This pin joins a folding drone arm to its bracket, and the crew draws it out in the field to change an arm.

- The bracket has two ears, each 4.9 mm thick, with outer faces 29 mm apart. The arm's tongue, 19 mm wide, fills the space between them.
- All bores are 6 mm, H8.
- In flight the tongue pulls on the pin with up to 860 N.
- The arm turns 90 degrees by hand, a few times a day.
- The pin goes in from one side, stays in under vibration, and comes out without a press.
- It meets grass, dust and dew.
- 1,200 a year.

The pull of 860 N is shared by two shear planes, only 15 MPa. Bending is the harder case: with the load spread evenly over tongue and ears, the middle sees 3.1 N m on 20.7 mm³, about 150 MPa. Tempered 42CrMo4 bar carries that easily and needs no heat treatment after turning.

The shank is 5.95 mm, so that it slides into the bores by hand. A head 8 mm wide and 2 mm thick stops it on one side. On the other, a groove 0.8 mm wide and 4 mm in diameter takes a standard E-clip, which a screwdriver removes. A thread would have needed a nut and could have pinched the ears together.

The groove begins 29.2 mm under the head, so the clip runs just clear of the ear. Beyond the groove 1.5 mm of shank remains, with a chamfer to lead it in. Nickel plating keeps off rust.

The part in CadQuery (millimetres):

```python
"""Hinge pin."""

import cadquery as cq

PIN_GROOVE_D = 4
PIN_GROOVE_W = 0.8
PIN_D, PIN_PLAY, PIN_HEAD_D, PIN_HEAD_H, PIN_END = 6, 0.05, 8, 2, 1.5
SIDE_PLAY = 0.1
SOCKET_W = 29

PIN_GROOVE = SOCKET_W + 2 * SIDE_PLAY
PIN_L = PIN_GROOVE + PIN_GROOVE_W + PIN_END

r, end = (PIN_D - PIN_PLAY) / 2, PIN_L
pin = (
    cq.Workplane("XY")
    .workplane(offset=-PIN_HEAD_H)
    .circle(PIN_HEAD_D / 2)
    .extrude(PIN_HEAD_H)
    .union(cq.Workplane("XY").circle(r).extrude(end).faces(">Z").chamfer(0.4))
)
groove = (
    cq.Workplane("XY")
    .workplane(offset=PIN_GROOVE)
    .circle(PIN_D)
    .circle(PIN_GROOVE_D / 2)
    .extrude(PIN_GROOVE_W)
)

result = pin.cut(groove)
```
